Four battery blocks, 196 kg together, stand in a steel box under a clamp bar. At each end the bar is bolted down to a lug on the box wall. Datum: the wall's inner face.

- The bar is 50 mm wide and 12 mm thick and lies on the lug. Its M8 × 25 bolt, with a 2 mm washer, sits 15.5 mm from the wall.
- The batteries begin 33.5 mm from the wall and must lift straight out past the lug.
- The welded box may be up to 3 mm out of size, yet the bolt must fit.
- Only the top is open, through a notch in the rim above; nobody can hold a nut underneath.
- Load: 1 kN upward on each lug, if a jolt throws the whole bank against the bar.
- 60 a year.

With no hand able to reach below, the thread has to be in the lug. It is cut only after welding: the bar is laid in place, the hole is spotted through it, then drilled and tapped from above with long tools. The box's 3 mm of error then no longer matters.

The lug stands out 28 mm, which leaves 5.5 mm for the batteries to pass and 12.5 mm of metal beyond the bolt's centre. It is as wide as the bar, 50 mm, with its two free corners rounded to 8 mm.

At 8 mm thick it holds a full M8 thread, and the bolt comes through by 3 mm. A pull of 1 kN at 15.5 mm bends it with 15.5 N m, or 29 MPa at the wall. S235 carries that easily and welds to the box. The blank is laser-cut from plate.

The model, in CadQuery:

```python
"""Clamp lug."""

import cadquery as cq

BOX_END = 540
LIGHT = 8
SKIN = 6
INSET = 15
FRONT_IN = INSET + SKIN
REAR_IN = BOX_END - LIGHT
BOX_INSIDE = REAR_IN - FRONT_IN
CLAMP_W = 50
LUG_L = 28
CLAMP_SCREW_Y = 240
LUG_HOLE = (0, BOX_INSIDE / 2 - CLAMP_SCREW_Y)
STANDING = (True, False, False)

lug = (
    cq.Workplane("XY")
    .box(CLAMP_W, LUG_L, LIGHT, centered=STANDING)
    .edges("|Z and >Y")
    .fillet(8)
    .faces(">Z")
    .workplane(origin=(0, 0, 0))
    .pushPoints([LUG_HOLE])
    .hole(8)
)

result = lug
```
